On top of a welding robot's elbow, a deck carries the wire feeder, which hangs out behind, and a rod for the torch cable. Datum: elbow axis, x forward, y sideways, on the plane of the housing's pads, in mm.
- The housing has two pads, each 28 × 88, with M6 threads at x −18 and 100, y ±30. Between and behind them 14 is free below the deck for screw heads.
- Feeder: 10 kg, centred at x −112, on four insulators of 20 diameter with M6 threads at x −174 and −50, y ±45. They are screwed on from below.
- Rod block: 36 × 36, centred at x 104, held from above by two M5 screws at y ±12. The rod may press down with 100 N, 346 ahead of the block.
- The arm shakes the feeder with up to 3 g.
- Welding shop air. Quantity: 300 a year.

A flat plate does this job if it is stiff enough behind the rear pad screws. There the feeder's weight and the shaking bend it with 10 × 9.81 × (1 + 3) × 0.094 = 37 N m. I take 5052 aluminium, 128 mm wide and 6 mm thick. Less the two screw holes that leaves 115 × 6² / 6 = 690 mm³, so the stress is 53 MPa, little more than a quarter of yield. Shaken fore and aft, with its centre some 125 mm up, the feeder bends it with 37 N m and its weight adds 9, which makes that about 67 MPa, a third of yield. Folded edges aren't needed.

The thickness also lets the rod block screw straight into the plate. A 100 N load on the rod pulls each M5 with 100 × 346 / 18 / 2 = 960 N, which 5 mm of thread holds easily. The other eight holes are plain 6.6 mm clearance.

The plate is 373 mm long, from x −245 to 128, with 8 mm corners. It is laser-cut and tapped in a jig; its edges are broken on the mill.

CAD program (CadQuery, mm):

```python
"""Feeder deck."""

import cadquery as cq

CLEAR = {3: 3.4, 4: 4.5, 5: 5.5, 6: 6.6, 8: 9, 10: 11, 12: 13.5}


def corners(x, y):
    return [(x, y), (-x, y), (-x, -y), (x, -y)]


PAD_X = (-18, 100)
PAD_Y = 30
FEEDER_HOLES = [(x, y) for x in PAD_X for y in (-PAD_Y, PAD_Y)]
FEEDER_X = -112
DECK_THICK = 6
FEEDER_DECK = [(-245, -64), (128, -64), (128, 64), (-245, 64)]
SPACERS = corners(62, 45)
BLOCK_AT = (104, 0)
BLOCK_HOLES = [(0, -12), (0, 12)]

result = (
    cq.Workplane("XY")
    .polyline(FEEDER_DECK)
    .close()
    .extrude(DECK_THICK)
    .edges("|Z")
    .fillet(8)
    .faces(">Z")
    .workplane(origin=(0, 0, 0))
    .pushPoints(FEEDER_HOLES)
    .hole(CLEAR[6])
    .faces(">Z")
    .workplane(origin=(FEEDER_X, 0, 0))
    .pushPoints(SPACERS)
    .hole(CLEAR[6])
    .faces(">Z")
    .workplane(origin=(*BLOCK_AT, 0))
    .pushPoints(BLOCK_HOLES)
    .hole(5)
)
```
